A 20 mm torch cable and a 3 mm sensor lead run through the hollow tool flange of a welding robot. Line that steel bore so they do not chafe.

Zero is the flange's front face. Its bore is 44 mm and reaches 35.5 mm back. There, 0.5 mm further on, a fixed steel ring with a 40 mm bore begins. The flange turns up to 210° either way against that ring, so the liner must not touch it. In front, an adapter is screwed on the face; it has a recess 47.3 mm across and 2.1 mm deep, then a 44 mm bore.

The liner must come out by hand once the adapter is off, and must not creep along the bore. The cables twist and slide in it all day, in dry dust. 300 pieces a year.

Cable jackets slide on this surface all day without grease, so I choose acetal: slippery, tough and electrically insulating. At 300 a year it is turned from bar, which needs no mould.

The bore is 40 mm, the same as the fixed ring behind, so the cables meet no step there. The outside is 43.8 mm, a loose fit in the flange, which leaves a 1.9 mm wall.

A collar 47 mm across and 2 mm thick lies on the flange's front face, in the adapter's recess. With 0.1 mm to spare it is trapped, so the liner needs no glue or screw and lifts out with the adapter off. The tube reaches 35.5 mm into the flange and ends 0.5 mm short of the fixed ring.

Both mouths are chamfered, 1 mm at the front and 0.5 mm at the rear.

CAD program (build123d, mm):

```python
"""Cable liner. z runs forward along the bore, and the flange's front face, the brief's zero, lies at z = 100."""

from build123d import *

HAND = 100  # z of the flange's front face, from the wrist's bending axis
LEAD = 0.5  # lead-in chamfer


def chamfered(profile):
    """The corners (radius, z) of a half section that is given as (diameter, z) or (diameter, z, chamfer)."""
    points = [Vector(p[0] / 2, p[1]) for p in profile]
    corners = []
    for k, (p, given) in enumerate(zip(points, profile)):
        if len(given) > 2 and given[2]:
            corners += [p + (q - p).normalized() * given[2] for q in (points[k - 1], points[(k + 1) % len(points)])]
        else:
            corners.append(p)
    return [(p.X, p.Y) for p in corners]


def turned(profile, at=Location()):
    """The half section, revolved about z."""
    section = Face(Wire.make_polygon([(r, 0, z) for r, z in chamfered(profile)]))
    return at * Solid.revolve(section, 360, Axis.Z)


def cut(*solids):
    add(list(solids), mode=Mode.SUBTRACT)


def machine(*features):
    """Cuts bores, holes and recesses from the piece in hand."""
    cut(*(feature.solid() for feature in features))


SEAL_RING = (40, 45, 17)
SEAL_RING_X = 47
FLANGE_BORE = 44


def lathe_work(section, *features):
    with BuildPart() as piece:
        add(turned(section))
        if features:
            machine(*features)
    return piece.part


LINER_X = SEAL_RING_X + SEAL_RING[2] + 0.5
COLLAR_D, COLLAR_END = 47, HAND + 2  # the adapter traps the liner by its collar
CABLE_LINER = [(SEAL_RING[0], LINER_X, LEAD), (FLANGE_BORE - 0.2, LINER_X, 0.3), (FLANGE_BORE - 0.2, HAND), (COLLAR_D, HAND), (COLLAR_D, COLLAR_END), (SEAL_RING[0], COLLAR_END, 1)]

result = lathe_work(CABLE_LINER)
```
